Between a servo motor and its planetary reducer sits an adapter, 3,000 a year, that must weigh under 1 kg, keep the grease in and take 3.82 N m of motor reaction. From the motor's face forward it meets the motor's 70 x 3 pilot and four M6 on a 90 circle at 45°, a 20 x 42 x 12 bearing from 20 to 32 held by a bore circlip on its motor side, an 18 x 30 x 6 lip seal from 35.5 to 41.5, and a gear case 101 mm across at 44.5, whose 95 mm bore holds a ring gear that this part must press at 49.5 with six M5 on an 87 circle from 30°. A 95 x 1.5 O-ring lies in the case's mouth from 44.5 to 46.5, and the M5 heads sit on copper sealing washers 9 mm across and 1 mm thick. A 65 mm carrier turns from 43.3 on, its planets sweep 72.8 mm from 49.4 on, and a coupling 29 mm across has a clamp screw at 10, lying 10.5 mm off the axis, which must be reached with the motor fitted.

The part fills the space between a 42 mm bearing and a 101 mm case, about 280 cm³. In steel that is 2.2 kg; in 6061 it is 0.76 kg. The wall round the bearing is nearly 30 mm thick and would turn porous as a die casting, so the piece is turned from a sawn slug.

- The rear is 107 mm across, which leaves 5.5 mm outside the M6 threads. It slopes down to the case's 101 mm.
- The six M5 screws bear 17.5 mm below the motor's face, so their heads stay clear of the motor.
- The spigot is 94.96 mm and reaches the ring gear, while the outer joint stands off 0.2 mm. The screws therefore clamp the ring gear, not the rim. The O-ring seals on the spigot, and the copper washers seal the screw holes.
- Bearing seat, circlip groove and seal seat lie on one axis with the pilot.
- A 74 mm recess leaves 4.5 mm round the carrier and 0.6 mm round the planets, which just enter its mouth.
- An M10 x 1 side hole, 10 mm from the face and 10.5 mm off the axis, lines up with the clamp screw and takes a plug.

CAD program (CadQuery, mm):

```python
"""Adapter."""

import math
import cadquery as cq

SPIGOT_PLAY = 0.04
LEAD_IN = 0.5
EDGE = 0.3
DRILL_POINT = 140
PITCH = {2.5: 0.45, 3: 0.5, 4: 0.7, 5: 0.8, 6: 1, 10: 1}  # M10 is the fine thread
CLEARANCE = {2.5: 2.9, 3: 3.4, 4: 4.5, 5: 5.5, 6: 7}
COUNTERBORE = {3: 6.5, 4: 7.5, 5: 9.5}
INPUT_BEARING = (20, 42, 12)  # 6004
INPUT_SEAL = (18, 30, 6)
INPUT_BORE_CLIP = (44.5, 1.75, 4.1)  # DIN 472 for 42
CLIP_PLAY = 0.1
MOTOR_PCD, MOTOR_PILOT, MOTOR_PILOT_LENGTH = 90, 70, 3  # 80 mm servo flange: four M6, pilot 70
ADAPTER_RING, ADAPTER_RING_LENGTH, ADAPTER_SLOPE, BARREL, ADAPTER_LENGTH = 107, 16, 3, 101, 44.5
JOINT_GAP = 0.2  # the rim stands off the gear case, so that the screws clamp the ring gear
RING_SEAT = 95
ADAPTER_SPIGOT = 5
GEAR_ROOM = 74
BOLT_PCD, BOLT_SINK = 87, 17.5
ACCESS_X = 10
ACCESS_FACE = 51
ACCESS_SPOT = 11
ACCESS_THREAD = 10
CLAMP_OFFSET = 10.5
INPUT_BEARING_X = 20
INPUT_SEAL_X = 35.5
RING_X = ADAPTER_LENGTH + ADAPTER_SPIGOT


def stepped(z, *steps):
    """An outline from z on, through steps of (diameter, end z, chamfer at its start, chamfer at its end)."""
    corners = []
    for d, end, first, last in steps:
        corners += [(d, z, first), (d, end, last)]
        z = end
    return corners


MOTOR_THREAD = 13
ADAPTER_OUTSIDE = [(ADAPTER_RING, 0, LEAD_IN), (ADAPTER_RING, ADAPTER_RING_LENGTH, 0), *stepped(
    ADAPTER_RING_LENGTH + ADAPTER_SLOPE, (BARREL, ADAPTER_LENGTH - JOINT_GAP, 0, EDGE), (RING_SEAT - SPIGOT_PLAY, RING_X, 0, LEAD_IN))]
ADAPTER_INSIDE = stepped(
    0, (MOTOR_PILOT, MOTOR_PILOT_LENGTH + 0.5, LEAD_IN, 0), (60, INPUT_BEARING_X - 4, 0, 0), (INPUT_BEARING[1], INPUT_BEARING_X + INPUT_BEARING[2], LEAD_IN, 0),
    (36, INPUT_SEAL_X - 1.5, EDGE, 0), (24, INPUT_SEAL_X, 0, 0), (INPUT_SEAL[1], INPUT_SEAL_X + INPUT_SEAL[2], 0, LEAD_IN), (GEAR_ROOM, RING_X, 0, EDGE))


def chamfered(corners):
    """The corners of a closed outline, each broken one replaced by two."""
    points = []
    for before, (d, z, size), after in zip([corners[-1], *corners], corners, [*corners[1:], corners[0]]):
        if not size:
            points.append((d, z))
            continue
        for other in (before, after):
            share = size / math.hypot((other[0] - d) / 2, other[1] - z)
            points.append((d + (other[0] - d) * share, z + (other[1] - z) * share))
    return points


def turned(outline):
    """A solid of revolution about Z from an outline of (diameter, z)."""
    return cq.Workplane("XZ").polyline([(d / 2, z) for d, z in outline]).close().revolve(360, (0, 0, 0), (0, 1, 0))


def drill_depth(size, thread):
    return thread + 2.5 * PITCH[size]


def drill_tip(d):
    return d / 2 / math.tan(math.radians(DRILL_POINT / 2))


def tapped_hole(size, thread):
    """A blind tapped hole from z = 0 up, with the tap drill's run-on and point."""
    core, depth = size - PITCH[size], drill_depth(size, thread)
    return turned([(0, 0), (size, 0), (size, thread), (core, thread), (core, depth), (0, depth + drill_tip(core))])


adapter = turned(chamfered([*ADAPTER_OUTSIDE, *ADAPTER_INSIDE[::-1]]))

# circlip groove in front of the input bearing
groove_width = INPUT_BORE_CLIP[1] + CLIP_PLAY
adapter = adapter.cut(
    cq.Workplane("XY", origin=(0, 0, INPUT_BEARING_X - groove_width)).circle(INPUT_BORE_CLIP[0] / 2).extrude(groove_width)
)

# motor screws
motor_hole = tapped_hole(6, MOTOR_THREAD).val()
adapter = adapter.cut(
    cq.Workplane("XY").polarArray(MOTOR_PCD / 2, 45, 360, 4).eachpoint(lambda loc: motor_hole.moved(loc))
)

# gear case screws
adapter = (
    adapter.faces("<Z")
    .workplane(origin=(0, 0, 0))
    .polarArray(BOLT_PCD / 2, 30, 360, 6)
    .cboreHole(CLEARANCE[5], COUNTERBORE[5], BOLT_SINK)
)

# access to the clamp screw: spot face, thread and core hole
access = cq.Workplane("YZ", origin=(ACCESS_FACE, CLAMP_OFFSET, ACCESS_X))
adapter = (
    adapter.cut(access.circle(ACCESS_SPOT / 2).extrude(ACCESS_SPOT))
    .cut(access.circle(10 / 2).extrude(-ACCESS_THREAD))
    .cut(access.circle((10 - PITCH[10]) / 2).extrude(-(ACCESS_FACE / 2 + 2)))
)

result = adapter
```
